Two identical plates, 40 mm apart, form the frame of a two-wheel unit at the end of a robot's arm. The robot has two units and ten are built a year, so we need forty plates. Take the wrist axis as origin, x outward, z up.

The wrist servo is clamped between the plates, its tail outward. It has a 27 mm wide raised face from x −13 to 43, and M2.5 ears at x −4, 18 and 40 (z ±17.3) and at 48.5 (z ±11). Two claw-drive holders, each 42 × 35 mm, stand on the outsides, centred at x 13.5 and 187.5, z 53. Their four M2.5 screws lie on 16 mm circles about x 5.5 and 195.5. Lead openings of 14 × 27 mm sit at x 24 and 177.

Rubber stops on the arm, 13 mm across and 34.5 mm from the axis, land on the frame's inner edge; the wrist must turn at least 90°. A unit carries up to 45 N.

Everything bolts to flat faces, so a flat plate is enough: 2.28 mm 6061-T6, laser-cut, with no bends. Both plates carry every hole, so one drawing serves either side.

The inner edge lies at x −15. There the stops land 2 × arccos((15 + 6.5) / 34.5) = 103° apart, which leaves 13° beyond the range asked. The other edges follow the neighbours. The top at z 72 covers the holders, and the outer end at x 215 runs 6.5 mm past the outer one.

A 27.6 mm slot takes the servo's raised face and runs out through the inner edge. Screw holes are 2.7 mm. The lead openings repeat those of the holders, so a plug passes straight through.

Three windows, two of them 85 mm long, take out metal between wrist and outer claw, and below that claw. The 13 mm bar between the long ones keeps the plate braced, and gives leads something to follow.

The part in FreeCAD (millimetres):

```python
"""Frame plate. x outward and y up from the wrist."""

import math
import FreeCAD as App
import Part
from FreeCAD import Vector


def pair(y, x=0):
    return [(x, -y), (x, y)]


def ring(d, count, x=0):
    return [(x + d / 2 * math.cos(2 * math.pi * k / count), d / 2 * math.sin(2 * math.pi * k / count)) for k in range(count)]


PLATE = 2.28
THICK = 4.76
CLEAR = {2: 2.2, 2.5: 2.7, 3: 3.4, 4: 4.5}
L_RAISED_END = 43
L_RAISED_WIDE = 27
L_EAR_X, L_EAR_Y, L_TAIL_EARS = (-4, 18, 40), 17.3, pair(11, 48.5)
L_EARS = [p for x in L_EAR_X for p in pair(L_EAR_Y, x)] + L_TAIL_EARS
L_SLOT = L_RAISED_WIDE + 0.6
S_EAR_MID = 12
S_CIRCLE = 16
CLAW_X = (1.5, 175.5)  # inner and outer claw, from the wrist
CLAW_Z = 53  # middle of the swing servos, above the wrist
FRAME_X, FRAME_Z = (-15, 215), (-28, 72)
FRAME_WINDOWS = ((66.5, 151.5, 28, 59), (66.5, 151.5, -17, 15), (171.5, 204.5, -17, 26))
PATTERN_OFF, LEAD_WINDOW_OFF, LEAD_WINDOW = 8, 10.5, (14, 27, 2.5)  # from the middle of a holder


def rounded_box(x, y, size, radius, z, height):
    """A box with rounded upright edges, its middle at x, y and its base at z."""
    box = Part.makeBox(size[0], size[1], height, Vector(x - size[0] / 2, y - size[1] / 2, z))
    return box.makeFillet(radius, [e for e in box.Edges if e.BoundBox.ZLength > height / 2])


def holes(points, d, depth=THICK):
    return [Part.makeCylinder(d / 2, 2 * depth, Vector(x, y, -depth)) for x, y in points]


def windows(points, size, radius, depth=THICK):
    return [rounded_box(x, y, size, radius, -depth, 2 * depth) for x, y in points]


def servo_slot(x, y, way, long=60):
    """The slot for a large servo's raised face, and its eight ear holes; its tail points along `way`."""
    slot = windows([(x + way * (L_RAISED_END - long / 2 + 0.3), y)], (long, L_SLOT), 1)
    return slot + holes([(x + way * u, y + v) for u, v in L_EARS], CLEAR[2.5])


HOLDERS = [(x + S_EAR_MID, way) for x, way in zip(CLAW_X, (-1, 1))]  # middle, and the side that it is on
PATTERNS = [[(u, CLAW_Z + v) for u, v in ring(S_CIRCLE, 4, x + way * PATTERN_OFF)] for x, way in HOLDERS]

part = rounded_box(sum(FRAME_X) / 2, sum(FRAME_Z) / 2, (FRAME_X[1] - FRAME_X[0], FRAME_Z[1] - FRAME_Z[0]), 1, 0, PLATE)
cuts = []
for x0, x1, z0, z1 in FRAME_WINDOWS:
    cuts += windows([((x0 + x1) / 2, (z0 + z1) / 2)], (x1 - x0, z1 - z0), 1.5)
cuts += windows([(x - way * LEAD_WINDOW_OFF, CLAW_Z) for x, way in HOLDERS], LEAD_WINDOW[:2], LEAD_WINDOW[2])
cuts += holes(sum(PATTERNS, []), CLEAR[2.5])
cuts += servo_slot(0, 0, 1)

result = part.cut(cuts)
Part.show(result)
```
